- Sits under the 8 mm acrylic top of a hood and receives the two M4 screws that hold a hinge bracket above.
- The screws are 40 mm apart, the outer one 12 mm from the hood's side pane.
- Each screw passes through a metal sleeve, 8 mm outside and 10 mm long, which stands on this part.
- Round each sleeve a soft silicone washer, 14 mm across, is squeezed between this part and the acrylic.
- The screws reach 7 mm past the sleeve's lower end.
- The hood is lifted many times a day; air below it is humid and up to 80 °C.
- The screws are driven from above, and nobody should have to hold a nut below.
- 3,000 a year.

With no nut to be held, the threads belong in the part itself, and one plate for both screws can't spin. It is 4 mm stainless, which gives an M4 screw one diameter of thread and resists the damp.

The plate is 52 x 16 mm. The width covers the 14 mm washers with 1 mm to spare each side. The length leaves 6 mm beyond each screw, so the washers overhang the ends by 1 mm, and there is 6 mm to the side pane.

The sleeves stand directly on the metal and take the screws' full tension. The plate therefore needs no recess or step, and a flat laser-cut blank does the job. The corners are rounded to 3 mm, as hands clean near them. The two holes are tapped M4 right through, so that the screws can project.

The part in CadQuery (millimetres):

```python
"""Backing plate."""

import cadquery as cq

PLATE_SCREW_X = (220, 260)
BACKING_T = 4

pitch = PLATE_SCREW_X[1] - PLATE_SCREW_X[0]
result = (
    cq.Workplane("XY")
    .rect(pitch + 12, 16)
    .extrude(-BACKING_T)
    .edges("|Z")
    .fillet(3)
    .cut(
        cq.Workplane("XY")
        .pushPoints([(-pitch / 2, 0), (pitch / 2, 0)])
        .circle(4 / 2)
        .extrude(-BACKING_T)
    )
)
```
